The camera head of a patrol robot turns endlessly on a vertical shaft, through which its wires run. Design that shaft; 100 a year.

Depths are below the plane on which the head sits.

- Head: 7.5 kg, centred by a 24.2 mm bore 2.5 mm deep, four M4 screws on a 40 mm circle.
- Rain seal for a 50 mm shaft, 1 to 5 mm deep.
- Two ball bearings 20 × 32 × 7, at 10 to 17 and 31 to 38 mm; inner rings 23.8 mm across, pressed on.
- Belt pulley, 20 mm bore, 42.5 to 57.5 mm deep, with an M3 set screw at 54.5; torque 1.4 N m.
- A slip ring's rotor, 9.9 mm across, enters 10 mm from below; its wires go up and out to both sides.
- A plate lies 64 mm deep.
- Somebody may push with 150 N at the head's top, 264 mm above the plane.

Everything here is round about one axis, so the spindle is turned from 6061-T6 in two chuckings and anodised.

The push gives 150 × 274 = 41 N m at the upper bearing's shoulder. With 20 mm outside and a 10 mm bore the section modulus is 736 mm³, so the stress is 56 MPa; aluminium is ample.

- The top is a 50 mm flange, 8 mm thick. Its edge is the seal's running face, chamfered below so the lip slides on, and it holds the four M4 threads. A 24 mm pilot, 2 mm high, centres the head.
- A 23.6 mm shoulder stops the upper bearing.
- The journal is 20.01 mm for the press fit. Below it the shaft is 19.96, so bearings and pulley slide on freely.
- A flat 1 mm deep and 5 mm wide holds the set screw both round and along.
- The bore takes the rotor and opens to 20 mm at the top, where the wires bend out.

CAD program (OpenSCAD, mm):

```openscad
// Pan spindle. z = 0 is its lower end, 59 below the plane on which the head sits, and z points up; the heights from 1377 to 1436 count from the ground.

$fn = 96;
eps = 0.01;

LEAD_IN = 0.5;
PRESS = 0.005;
SLIP = 0.02;
HEAD_BEARING = [20, 32, 7, 23.8];  // 6804
PAN_BEARING_Z = [1398, 1419];
YOKE_Z = 1436;
SPINDLE_END = 1377;
SPINDLE_PCD = 40;
CABLE_BORE = 10;
SPINDLE_PILOT = [24, 2];  // the pilot centres the head
FLAT_DEEP = 1;  // the flat lies under the pulley's set screw
PAN_SEAL = [50, 58, 4];
PULLEY_FACE = 9;
PULLEY_HUB = 6;
PULLEY_GAP = 4.5;

BEARING_W = HEAD_BEARING[2];
FLANGE_R = PAN_SEAL[0] / 2;
LOW_SEAT = PAN_BEARING_Z[0];
HIGH_SEAT = PAN_BEARING_Z[1];
JOURNAL_R = HEAD_BEARING[0] / 2 + PRESS;
END_R = HEAD_BEARING[0] / 2 - SLIP;
FLAT_R = HEAD_BEARING[0] / 2 - FLAT_DEEP;
SPINDLE_L = YOKE_Z - SPINDLE_END;
SPINDLE_NECK = HIGH_SEAT + BEARING_W - SPINDLE_END;
PILOT_R = SPINDLE_PILOT[0] / 2;
SPINDLE_TOP = SPINDLE_L + SPINDLE_PILOT[1];
GRUB_Z = PULLEY_FACE + PULLEY_HUB / 2;
PAN_FLATS = [[LOW_SEAT - PULLEY_GAP - GRUB_Z - SPINDLE_END, 5]];  // middle and width

module shaft() {
    rotate_extrude()
        polygon([
            [END_R - LEAD_IN, 0],
            [END_R, LEAD_IN],
            [END_R, LOW_SEAT - SPINDLE_END - 1],
            [JOURNAL_R, LOW_SEAT - SPINDLE_END],
            [JOURNAL_R, SPINDLE_NECK],
            [11.8, SPINDLE_NECK],
            [11.8, SPINDLE_NECK + 2],
            [FLANGE_R - 0.6, SPINDLE_NECK + 2],
            [FLANGE_R, SPINDLE_NECK + 4],
            [FLANGE_R, SPINDLE_L],
            [PILOT_R, SPINDLE_L],
            [PILOT_R, SPINDLE_TOP - LEAD_IN],
            [PILOT_R - LEAD_IN, SPINDLE_TOP],
            [CABLE_BORE / 2 + 5, SPINDLE_TOP],
            [CABLE_BORE / 2, SPINDLE_TOP - 8],
            [CABLE_BORE / 2, 0]
        ]);
}

// M4 threads through the flange
module pan_spindle_holes() {
    for (k = [0:3])
        rotate([0, 0, 45 + k * 90])
            translate([SPINDLE_PCD / 2, 0, SPINDLE_NECK])
                cylinder(d = 4, h = SPINDLE_L - SPINDLE_NECK + eps);
}

module flats() {
    for (flat = PAN_FLATS)
        translate([-END_R, FLAT_R, flat[0] - flat[1] / 2])
            cube([2 * END_R, 2 * END_R - FLAT_R, flat[1]]);
}

difference() {
    shaft();
    pan_spindle_holes();
    flats();
}
```
